Three upright posts guide the lifting platform of a warehouse robot through a 60 mm stroke, with 2 mm of overrun at each end. Heights are from the floor, with the platform down. The post's top sits in a 25.4 mm bore, 8 mm deep, in the platform's underside at 200, and an M8 screw from above reaches 10.5 mm into it. It slides in two fixed bronze bushes of 25 mm bore, at 107 to 132 and 172 to 197. A stop disc goes under its lower end with an M8 screw that reaches 9 mm in, and must meet a step at 106 after 62 mm of travel. The side load is 2.1 kN shared by the three, though one may take it alone for a moment. Make 900 a year.

The ends follow from the neighbours: the top at 208, the bottom at 106 − 62 = 44, so the post is 164 long. With the platform up, its lower end is at 104, still below the lower bush, so both bushes always guide it.

The worst bending comes at the top of the stroke, when the platform's seat stands 67 above the upper bush. If one post takes 2,100 N, that is 141 N m on 1,530 mm³, or 92 MPa, which C45 bears easily.

Wear decides the surface. The post is turned, induction hardened, ground, and hard chromed to a finished 24.96, which leaves 0.04 of play in the bronze.

Both ends have an M8 thread 16 deep, more than either screw needs, and a 1 mm chamfer that leads the post into bushes and seat. The two ends are alike, so it cannot be fitted upside down.

CAD program (FreeCAD, mm):

```python
"""Guide post. The origin is the middle of its lower end, 44 above the floor with the platform down; z is up."""

import math
import FreeCAD as App
import Part
from FreeCAD import Vector

PITCH = {3: 0.5, 4: 0.7, 5: 0.8, 6: 1, 8: 1.25, 10: 1.5}  # ISO 261
TAP_DRILL = {3: 2.5, 4: 3.3, 5: 4.2, 6: 5, 8: 6.8, 10: 8.5}
GUIDE_D = 25
GUIDE_FOOT = 44
GUIDE_SEAT = 8
PLATFORM_Z = 200


def hole(shape, d, z0, z1):
    return shape.cut(Part.makeCylinder(d / 2, abs(z1 - z0), Vector(0, 0, min(z0, z1))))


def drilled_depth(size, depth):
    return depth + 3 * PITCH[size]


def tapped(shape, size, z, depth):
    """Blind threads from the face at z; a negative depth goes down."""
    shape = hole(shape, size, z, z + depth)
    return hole(shape, TAP_DRILL[size], z, z + math.copysign(drilled_depth(size, abs(depth)), depth))


def chamfered(points):
    """A turned contour from (diameter, z) or (diameter, z, chamfer), as points (radius, 0, z)."""
    plain = [Vector(p[0] / 2, 0, p[1]) for p in points]
    result = []
    for k, p in enumerate(points):
        near = (plain[k - 1], plain[(k + 1) % len(plain)]) if len(p) == 3 else ()
        result += [plain[k] + (q - plain[k]).normalize() * p[2] for q in near] or [plain[k]]
    return result


def turn(points):
    contour = chamfered(points)
    face = Part.Face(Part.makePolygon(contour + contour[:1]))
    return face.revolve(Vector(0, 0, 0), Vector(0, 0, 1), 360)


GUIDE_L, GUIDE_FIT, GUIDE_THREAD = PLATFORM_Z + GUIDE_SEAT - GUIDE_FOOT, GUIDE_D - 0.04, 16
GUIDE_POST = [(0, 0), (GUIDE_FIT, 0, 1), (GUIDE_FIT, GUIDE_L, 1), (0, GUIDE_L)]

post = turn(GUIDE_POST)
post = tapped(post, 8, 0, GUIDE_THREAD)
post = tapped(post, 8, GUIDE_L, -GUIDE_THREAD)

result = post
Part.show(result)
```
